- This spindle opens and shuts the air inlet of a vacuum pump's gas ballast valve when its knob is turned by hand.
- All heights are from the valve seat, a flat floor with a 1.5 mm air hole in its centre.
- Brass body: 7 mm bore up to 7 mm height, then an M8 × 1 thread up to 15.5 mm. Air enters the bore from the side at 5 mm.
- Seal: a rubber disc, 4.5 mm in diameter and 2 mm thick, carried on the spindle's end. It should be squeezed about 0.35 mm when shut, and a hard hand must not crush it.
- Stop: a 2 mm pin crosses the bore. Its underside is at 4.7 mm and its near side 2.1 mm from the axis. It must end the travel two turns from shut and keep the spindle captive.
- Knob: a 5.9 mm bore from 17.5 to 24 mm, which must turn with the spindle.
- Damp air and oil mist; 1,000 a year.

The spindle works in damp air and turns in a brass thread, so it is 303 stainless: it needs no plating, cuts freely and does not gall on brass. Everything is round and comes off the lathe.

The end has a pocket 5.4 mm wide and 1.5 mm deep, so the 2 mm disc stands out 0.5 mm. When shut, the metal nose stands 0.15 mm above the seat with the rubber squeezed 0.35 mm. The disc is glued to the middle of the pocket's floor, with 0.45 mm free all round, as rubber keeps its volume and needs room to spread. A pocket of the disc's own width holds only 24 mm³, so a hard hand crushes the rubber out under the nose and into the air hole before metal meets metal. At 5.4 mm it holds 34 mm³ against the disc's 32 mm³, so the nose can meet the seat with the rubber inside, and a 0.5 mm wall is left round it.

Behind the nose, a 6.4 mm collar passes the 7 mm bore and leaves 6.3 mm² for air, against 1.8 mm² in the seat's hole. A 4 mm waist above it clears the pin by 0.1 mm. The collar's top is at 2.7 mm, so it meets the pin after 2 mm, or two turns.

The M8 × 1 thread still has 4.2 mm engaged when fully open. Above it a 6 mm knurled shank, 6 mm long, bites into the knob's 5.9 mm bore.

The model, in CadQuery:

```python
"""Ballast spindle, drawn shut. The valve seat is at z = 1.5, so heights here are 1.5 mm more than those from the seat."""

import cadquery as cq

SEAT_Z = 1.5
SPINDLE_D = 8
SPINDLE_TOP = 25
SHANK_D = 6
SHANK_Z = 19
COLLAR_R, COLLAR_Z, WAIST_R, WAIST_TOP = 3.2, 4.2, 2, 10
POCKET_D = 5.4  # leaves the 4.5 mm disc room to spread when squeezed
PAD_SEAT = 1.5

NOSE_Z = SEAT_Z + 0.15  # the nose is 0.15 above the seat when shut
SPINDLE = [(COLLAR_R, NOSE_Z), (COLLAR_R, WAIST_TOP), (SPINDLE_D / 2, WAIST_TOP + 0.8), (SPINDLE_D / 2, SHANK_Z - 1),
           (SHANK_D / 2, SHANK_Z), (SHANK_D / 2, SPINDLE_TOP - 0.5), (SHANK_D / 2 - 0.3, SPINDLE_TOP)]

waist = (
    cq.Workplane("XY", origin=(0, 0, COLLAR_Z))
    .circle(SPINDLE_D / 2)
    .circle(WAIST_R)
    .extrude(WAIST_TOP - COLLAR_Z)
)
pocket = cq.Workplane("XY", origin=(0, 0, NOSE_Z)).circle(POCKET_D / 2).extrude(PAD_SEAT)

# the knurl that bites into the knob is drawn smooth
spindle = (
    cq.Workplane("XZ")
    .polyline([(0, NOSE_Z), *SPINDLE, (0, SPINDLE_TOP)])
    .close()
    .revolve(360, (0, 0, 0), (0, 1, 0))
    .cut(waist)
    .cut(pocket)
)

result = spindle
```
